This bright, curved accent lines a server bezel's air window. It goes in from the front, onto a 1 mm steel vent panel. Datum: bezel centre, on the panel's front face.

- Window: 345 x 86 mm oval centred at (18.5,-12), leaning 3°, cut off at y -41.7; the bezel's face is 7.5 mm ahead. It breaks out through the near wall from x -124.5 to 113.5; that wall's outer face runs from y -43.2 at the bezel's face to -43.5 at the datum.
- Keep x -102.5 to 80.5 free at that wall, for the panel's flange.
- Leave 150 cm² clear for air.
- Panel openings: 9 x 2 mm slots along a 343 x 84 oval at (169.4,-24.5), (172.1,14.2), (112.4,27.8), (44.6,30.8), (-16.3,27.5), (-79.1,17.8), (-129.4,1.9), outer edges 0.15 mm outside it; 2.4 mm holes at (95.3,26.9) and (-61.9,17.3); 6.5 x 1.6 mm slots at (184,-4.1) and (-148,-19.8); holes for 2.5 x 6 mm screws from behind at (-129.5,-37) and (121.5,-37).
- Nothing beyond 6.5 mm behind the datum.
- A 30 N palm may press on it.

Yearly need: 4,000.

Chrome over moulded ABS gives a bright finish on a curved section. The face stands 1.2 mm proud and falls to a throat that leaves about 170 cm² clear. The back is hollowed to walls of about 1.6 mm, 1.0 mm beside the crest at the top of the arch, and its edge rests on the panel, which takes a palm's push.

Four posts enter the panel first and locate the arch. Seven hooks then snap through the slots. Their barbs overlap the steel by 0.55 mm. Slitting the arms almost to the front makes them 7.8 mm long, so at the root's 1.3 mm the strain stays below 1.5 × 1.3 × 0.55 / 7.8² = 1.8%. That holds for bare ABS: plate on the arms would stiffen them several times over and crack, so all seven hooks are coated with stop-off lacquer before the trim is etched for plating, from the barbs down to and over the floors of their slits. The unplated arms start 1 mm behind the bezel's face, in the seam. Under the barbs, 0.2 mm is left for plating, paint and scatter.

The barbs overhang the outer wall, so the mould needs no slides.

Past the last hooks the squared ends fill the openings in the near wall, and a cored boss in each takes a screw from behind. The gate is cut on a tab deep in the seam.

The part in FreeCAD (millimetres):

```python
"""Arch trim, lying on its face: x along the bezel (here the frame), y across its height, z from the bezel's face to the back.

The brief's datum, on the front of the panel (here the grille), is at z = 7.5.
"""

import math
import FreeCAD as App
import Part
from FreeCAD import Vector

length, height, depth = 430, 88, 23
wall = 2.4
draft, oval_draft, fine_draft, shut_off = 2, 1, 0.6, 3
deck = 7.5  # the front of the grille, on which the trim's edge rests
gap_x = (-102.5, 80.5)  # the gap in the near wall, at the deck
step_x = (-124.5, 113.5)  # the steps: where the window breaks out through the near wall, either side of the gap
end_seam = 0.5
nose_y, nose_gap = -41.7, 0.7  # the window stops here beside the steps, which leaves the wall 1.5 thick
oval_at, oval_lean = (18.5, -12), 3
outer, inner = (171.5, 42), (160.5, 35.5)  # half axes of the trim
proud, throat_z = 1.2, 2
trim_wall, trim_r, crest_w, solid_tips = 1.6, 0.5, 2, (10, 15)
bevel_end_x, bevel_z, bevel_angle = (-121.5, 107.5), (1.6, -1.5), 25  # on the trim's ends, from the gap to the crest
hook_angles, hook_w, hook_top = (-29, 25.5, 56, 80.5, 101, 124, 149), 7, 11.3
hook_t, hook_root, hook_slit, hook_r = 1.05, 1, 1.2, 0.45  # the arms are slit out of the outer wall, and masked from the plating down to the slits' floors
hook_face, hook_edge, hook_barb = 0.05, 0.15, 0.7  # a hook's neck, its slot's edge and its barb's tip, outward from the trim
hook_land, hook_angle = 0.2, 10
hook_play = 0.2  # under the barbs, for the plating, the grille's paint and the scatter of sheet and moulding
post_t, post_top = 1.4, 12  # the posts enter the grille ahead of the hooks
end_posts, end_post_w = ((34.5, -4), (-29.3, -3)), 4.5  # by column and row of the vents
top_posts, top_post_w = ((18, 4), (-12, 4)), 2.2
gate_x, gate_y, gate_w, gate_h = 58, 31.6, 6, 1.5  # the trim is filled at the top of its arch
sheet = 1
hole_pitch = 5.25
row_lean = 3.5
first_hole = (2.1, 3)
boss_d, pilot_d, pilot_floor, pilot_lead = 5.4, 2.05, 1.8, 0.3
tail_screw_at = [(-129.5, -37), (121.5, -37)]  # into the trim's two ends, behind the near wall
slope, oval_slope, fine_slope, shut_slope = (math.tan(math.radians(angle)) for angle in (draft, oval_draft, fine_draft, shut_off))
sheet_top = deck + sheet
oval_place = App.Placement(Vector(*oval_at, 0), Vector(0, 0, 1), oval_lean)


def moved(shape, place):
    """A copy of the shape, moved by a placement."""
    shape = shape.copy()
    shape.Placement = place * shape.Placement
    return shape


def outside(size, z):
    """Half the frame's length or height at z, between its drafted outer faces."""
    return size / 2 - (depth - z) * slope


def polygon(points):
    """A closed wire through the points."""
    return Part.makePolygon([Vector(*p) for p in points + points[:1]])


def block(*levels):
    """A ruled solid through rectangles (x0, x1, y0, y1, z)."""
    return Part.makeLoft([polygon([(x0, y0, z), (x1, y0, z), (x1, y1, z), (x0, y1, z)]) for x0, x1, y0, y1, z in levels], True, True)


def drafted(x0, x1, y0, y1, z0, z1, angle=0):
    """A block on the rectangle at z0, whose sides lean in by angle toward z1."""
    s = abs(z1 - z0) * math.tan(math.radians(angle))
    return block((x0, x1, y0, y1, z0), (x0 + s, x1 - s, y0 + s, y1 - s, z1))


def oval(*levels):
    """A ruled solid through ellipses (half axes, growth, z) about the window's centre."""
    wires = [Part.Wire([Part.Ellipse(Vector(0, 0, z), a + g, b + g).toShape()]) for (a, b), g, z in levels]
    return moved(Part.makeLoft(wires, True, True), oval_place)


def on_oval(angle, a, b):
    """A place on an ellipse about the window's centre: x along it, y outward."""
    c, s = math.cos(math.radians(angle)), math.sin(math.radians(angle))
    return oval_place * App.Placement(Vector(a * c, b * s, 0), Vector(0, 0, 1), math.degrees(math.atan2(-b * c, a * s)))


def turned(x, y, angle):
    c, s = math.cos(math.radians(angle)), math.sin(math.radians(angle))
    return x * c - y * s, x * s + y * c


def lattice(column, row):
    """A place in the grille's pattern, which is staggered at 60 degrees."""
    u, v = turned(hole_pitch * (column + row % 2 / 2), hole_pitch * row * math.sqrt(3) / 2, row_lean)
    return first_hole[0] + u, first_hole[1] + v


hook_places = [on_oval(angle, *outer) for angle in hook_angles]
posts = [
    (App.Placement(Vector(*lattice(*at), 0), Vector(0, 0, 1), row_lean + turn), w)
    for places, turn, w in ((end_posts, 0, end_post_w), (top_posts, 90, top_post_w))
    for at in places
]


def slit(x0, x1, y0, y1, top, floor, r, along):
    """A tapered slit from the back, with a rounded floor."""
    cut = drafted(x0, x1, y0, y1, top, floor, shut_off)
    edges = [
        e for e in cut.Edges
        if all(abs(v.Z - floor) < 1e-5 for v in e.Vertexes) and e.tangentAt(e.FirstParameter).cross(along).Length < 1e-5
    ]
    return cut.makeFillet(r, edges)


def pilot():
    """The cored hole for a screw, with its lead-in."""
    r = pilot_d / 2
    profile = [(0, pilot_floor), (r - (deck - pilot_floor) * fine_slope, pilot_floor), (r, deck - pilot_lead), (r + pilot_lead, deck), (0, deck)]
    return Part.Face(polygon([(x, 0, z) for x, z in profile])).revolve(Vector(0, 0, 0), Vector(0, 0, 1), 360)


def hook_slits():
    """The slits that free the trim's hooks from its outer wall."""
    w = hook_slit + 2 * (post_top - hook_root) * shut_slope
    sides = [slit(x, x + w, -3, 2.5, post_top, hook_root, hook_r, Vector(0, 1, 0)) for x in (hook_w / 2, -hook_w / 2 - w)]
    return [moved(side, place) for place in hook_places for side in sides]


def nose_room(grow=0):
    """Room in the trim for the frame's wall beyond each step."""
    ends = ((-length, step_x[0] + end_seam + grow), (step_x[1] - end_seam - grow, length))
    return [drafted(*xs, -height, nose_y + nose_gap + grow, deck + 0.5, -2 * proud, oval_draft if grow else -oval_draft) for xs in ends]


def slot(w, r, z):
    """A slot's outline at z, with ends of radius r about centres w apart."""
    c = w / 2
    return Part.Wire([
        Part.LineSegment(Vector(-c, -r, z), Vector(c, -r, z)).toShape(),
        Part.Arc(Vector(c, -r, z), Vector(c + r, 0, z), Vector(c, r, z)).toShape(),
        Part.LineSegment(Vector(c, r, z), Vector(-c, r, z)).toShape(),
        Part.Arc(Vector(-c, r, z), Vector(-c - r, 0, z), Vector(-c, -r, z)).toShape(),
    ])


top, channel_floor = deck + 1, trim_wall + 0.3 - proud

# The show face rises to a crest, falls to a throat, and runs on to the grille
trim = oval((outer, -0.8, -proud), (outer, -deck * oval_slope, 0), (outer, 0, deck))
trim = trim.cut(oval((outer, -crest_w, -proud), (inner, 0.4, throat_z), (inner, 0, top)))
trim = trim.makeFillet(trim_r, [e for e in trim.Edges if e.isClosed() and e.CenterOfMass.z < deck - 1])

# The ends fill the steps, lie flush with the near wall and stop at its gap; a bevel blunts their long edges
fills = [drafted(x - 10, x + 10, -height / 2, nose_y + nose_gap, deck, 0.2, oval_draft) for x in step_x]
# The tab at which the gate is cut, deep in the seam
tab = drafted(gate_x - gate_w / 2, gate_x + gate_w / 2, gate_y - trim_wall, gate_y, deck, deck - gate_h, oval_draft)
trim = trim.fuse(fills + [tab]).removeSplitter()
trim = trim.cut(nose_room())
trim = trim.cut(block(*((-length, length, -height, -outside(height, z), z) for z in (-2 * proud, depth))))
trim = trim.cut(drafted(*gap_x, -height, oval_at[1], deck, -2 * proud, -draft))
for xs in zip(gap_x, bevel_end_x):
    sections = [
        moved(polygon([(0, -1, 0), (0, 2, 0), (0, 0, -4)]), App.Placement(Vector(x, -outside(height, 0), z), Vector(1, 0, 0), -bevel_angle))
        for x, z in zip(xs, bevel_z)
    ]
    trim = trim.cut(Part.makeLoft(sections, True, True))

# The channel in the back, closed at the ends and crossed by the screw bosses and the webs that carry the posts
channel = oval((outer, -trim_wall - top * oval_slope, channel_floor), (outer, -trim_wall, top))
channel = channel.cut(oval((outer, -crest_w - trim_wall / 2, channel_floor), (inner, trim_wall + 0.3, throat_z + 1.3), (inner, trim_wall, top)))
channel = channel.common(drafted(-length, length, wall - height / 2, height, top, 0, draft))
channel = channel.cut(drafted(gap_x[0] - solid_tips[0], gap_x[1] + solid_tips[1], -height, oval_at[1], 0, top, draft))
channel = channel.cut(nose_room(trim_wall))
channel = channel.cut([moved(drafted(-8, 8, -post_t / 2, post_t / 2, deck, 0, -fine_draft), place) for place, _ in posts])
channel = channel.cut([Part.makeCone(boss_d / 2, boss_d / 2 - top * fine_slope, top, Vector(x, y, 0)) for x, y in tail_screw_at])
trim = trim.cut(channel)
for x, y in tail_screw_at:
    trim = trim.cut(pilot().translated(Vector(x, y, 0)))

# Posts that locate it in the grille
post_r, post_chamfer = (post_t - 0.05) / 2, post_t / 4
tip_r = post_r - (post_top - deck) * fine_slope
for place, w in posts:
    between = w - 2 * post_r
    post = Part.makeLoft([
        slot(between, post_r, deck),
        slot(between, tip_r + post_chamfer * fine_slope, post_top - post_chamfer),
        slot(between, tip_r - post_chamfer, post_top),
    ], True, True)
    trim = trim.fuse(moved(post, place))


# Snap hooks on tapered arms; the sloping backs of their barbs ride up on a grille that is thick
def barb_back(y):
    return sheet_top + hook_play + (y - hook_edge) * math.tan(math.radians(hook_angle))


half, arm_back = (hook_w + hook_slit) / 2, (post_top - deck) * shut_slope - hook_t
hook_profile = [
    (-trim_wall, deck), (hook_face, deck), (hook_face, barb_back(hook_face)), (hook_barb, barb_back(hook_barb)),
    (hook_barb, barb_back(hook_barb) + hook_land), (-hook_edge, hook_top), (-trim_wall, hook_top),
]
hook = Part.Face(polygon([(-half, y, z) for y, z in hook_profile])).extrude(Vector(2 * half, 0, 0))
behind = slit(-half - 1, half + 1, -2 * trim_wall, arm_back, post_top, hook_root, hook_r, Vector(1, 0, 0))
for place in hook_places:
    trim = trim.fuse(moved(hook, place)).cut(moved(behind, place))
trim = trim.cut(hook_slits())

result = trim
Part.show(result)
```
